The inboard end of a wheel's motor drum needs a rotating cover that carries one wheel bearing, keeps water out and drives the brake disc. Inboard from the wheel's middle plane, the drum ends at 30 mm with a 204 mm bore and eight M5 screws on a 213 circle; a 52 x 15 bearing lies from 33 to 48, a 47 x 7 shaft seal from 49 to 56, on the fixed axle's 30 mm sleeve, which runs on out through the cover, and a 4 mm disc with a 56 bore and five M6 screws on a 70 circle from 59 to 63. A fixed gear carrier inside comes as near as 31, and a fixed caliper outside, at radii of 57 to 94, as near as 44; the wheel carries up to 1200 N, twice that on kerbs, and the parked brake holds 70 N·m.

Bearing, drum and disc must run true to each other, so this is a turned part, with drum spigot and bearing seat cut in one set-up. 6061 keeps the wheel light.

Between the gear carrier and the caliper there are 13 mm. A 5 mm web from 33 to 38 leaves 2 mm inside and 6 outside. Bearing and seal sit in an 84 mm boss, with the disc on its end; it passes inside the caliper's 57 mm radius.

The outer ring turns under the load and would creep in a loose seat, so the bore is 0.035 mm under 52. The spigot has a groove 1.55 deep for a 2 mm O-ring, which squeezes it by about a fifth.

The disc centres on a 55.9 mm spigot. At 70 N·m its five M6 screws share 2 kN. Their threads are blind, with 7.5 mm of metal behind them, so no water reaches the motor. The outside is powder coated, with the seats masked.

The part in CadQuery (millimetres):

```python
"""Inner cover. z = 0 is the wheel's middle plane, and inboard is -z."""

import math
import cadquery as cq

PITCH = {3: 0.5, 4: 0.7, 5: 0.8, 6: 1, 8: 1.25, 10: 1.5, 12: 1.75, 16: 2}
CLEAR = {3: 3.4, 4: 4.5, 5: 5.5, 6: 6.6, 8: 9, 10: 11, 12: 13.5}  # clearance holes
EDGE = 0.5  # lead-in of turned pieces
BEARINGS = {6204: (20, 47, 14, 28.6), 6205: (25, 52, 15, 33.6), 6805: (25, 37, 7, 28.8)}  # bore, outside, width, inner ring
HOT_TIGHT = 0.035
DISC_T = 4
DISC_BORE = 56
DISC_PCD = 70
DISC_SCREWS = 5
DISC_BOSS = 84
REAR_DISC_U = -63
ROTOR_U, ROTOR_BORE, ROTOR_D = (-30, 48), 204, 224  # the wheel's drum
COVER_D = ROTOR_D
COVER_U = (-38, 63)
COVER_SPIGOT = 6
COVER_PCD = 213
COVER_SCREWS = 8
COVER_HOLLOW = 190
COVER_STEP_D = 202
COVER_SEAT_U = -34
O_GROOVE_W = 2.65
O_GROOVE_DEEP = 1.55
INNER_BEARING_U = -48
SEAL_D = 47
SEAL_BORE = 30
SEAL_W = 7


def stepped(start, *steps, inside=False):
    """Points (r, z) along a row of (diameter, end[, chamfer at its start, at its end]); corners that stand out get a lead-in."""
    sign, points = -1 if inside else 1, []
    for k, (d, end, *edges) in enumerate(steps):
        first, last = edges or (EDGE, EDGE)
        rise, fall = (sign * (d - steps[j][0]) / 2 if 0 <= j < len(steps) else math.inf for j in (k - 1, k + 1))
        first, last = (max(min(edge, 0.6 * step), 0) if d else 0 for edge, step in ((first, rise), (last, fall)))
        points += [(d / 2 - sign * first, start), (d / 2, start + first)] if first else [(d / 2, start)]
        points += [(d / 2, end - last), (d / 2 - sign * last, end)] if last else [(d / 2, end)]
        start = end
    return points


def turned(points):
    """The solid that the half section (r, z) gives when it is revolved about z."""
    return cq.Workplane("XZ").polyline(points).close().revolve(360, (0, 0, 0), (0, 1, 0))


def drill_depth(d, thread):
    return thread + 3 * PITCH[d]


def tap_drill(d):
    return round(d - PITCH[d] + 0.01, 1)


def tapped(d, thread):
    """Cutter of a blind tapped hole that runs up from z = 0."""
    drill, depth = tap_drill(d), drill_depth(d, thread)
    return turned([(0, 0), (d / 2, 0), (d / 2, thread), (drill / 2, thread), (drill / 2, depth), (0, depth + 0.3 * drill)])


DISC_THREAD = 14
MOTOR_BEARING = BEARINGS[6205]
SPIGOT_D = ROTOR_BORE - 0.06
OUTSIDE = stepped(REAR_DISC_U, (DISC_BORE - 0.1, REAR_DISC_U + DISC_T), (DISC_BOSS, COVER_U[0]), (COVER_STEP_D, COVER_SEAT_U), (COVER_D, ROTOR_U[0]), (SPIGOT_D, ROTOR_U[0] + COVER_SPIGOT))
INSIDE = stepped(REAR_DISC_U, (SEAL_BORE + 4, INNER_BEARING_U - SEAL_W - 1), (SEAL_D, INNER_BEARING_U), (MOTOR_BEARING[1] - HOT_TIGHT, INNER_BEARING_U + MOTOR_BEARING[2]),
                 (COVER_HOLLOW, ROTOR_U[0] + COVER_SPIGOT), inside=True)
O_RING_U = ROTOR_U[0] + COVER_SPIGOT / 2 - 0.5

o_ring_groove = (
    cq.Workplane("XY", origin=(0, 0, O_RING_U - O_GROOVE_W / 2))
    .circle(SPIGOT_D / 2 + 1)
    .circle(SPIGOT_D / 2 - O_GROOVE_DEEP)
    .extrude(O_GROOVE_W)
)

disc_screw = tapped(6, DISC_THREAD).val()
disc_screws = (
    cq.Workplane("XY", origin=(0, 0, REAR_DISC_U + DISC_T))
    .polarArray(DISC_PCD / 2, 180, 360, DISC_SCREWS)
    .eachpoint(lambda place: disc_screw.moved(place))
)

cover = (
    turned(OUTSIDE + INSIDE[::-1])
    .cut(o_ring_groove)
    .copyWorkplane(cq.Workplane("XY"))
    .polarArray(COVER_PCD / 2, 0, 360, COVER_SCREWS)
    .hole(CLEAR[5])
    .cut(disc_screws)
)

result = cover
```
